A thin aluminium plate closes the foot of a robot arm from below, and hose water must stay out of the joint between them.

- The seat is a flat ledge in the foot, from 174 to 181 mm across, with a wall round its outer edge.
- With the plate screwed home, the gap over the ledge is 2 mm.
- The plate is 1.5 mm thick and held by six M3 screws on a 187 mm circle. It must not bow between them, so keep the total push under 60 N.
- The plate is taken off for service and put back.
- 0 to 40 °C; 2,000 a year.

The plate is thin and its screws are 93.5 mm apart, so the seal has to be soft. A solid rubber ring or cord would push the plate away between screws. I choose soft closed-cell foam, which takes up no water and springs back after service.

The ring is 3 mm thick when free and is squeezed to 2, by a third. That takes about 20 kPa. With a width of 3.2 mm on a mean diameter of 177.8, the area is 1,790 mm², so the push is 36 N, or 6 N a screw.

It is 181 mm outside, so the wall of the ledge centres it, and 174.6 inside, which keeps it 0.3 mm back from the inner edge. A plain flat ring is cut from sheet with a steel-rule die, the cheapest tool that does it.

The model, in OpenSCAD:

```openscad
// Floor gasket.

$fn = 360;

GASKET_FREE = 3;
GASKET_W = 3.2;
FLOOR_GASKET_D = 181;

eps = 0.01;

// A plain ring.
module ring(bore, outer, low, high) {
    translate([0, 0, low])
        difference() {
            cylinder(d = outer, h = high - low);
            translate([0, 0, -eps])
                cylinder(d = bore, h = high - low + 2 * eps);
        }
}

ring(FLOOR_GASKET_D - 2 * GASKET_W, FLOOR_GASKET_D, 0, GASKET_FREE);
```
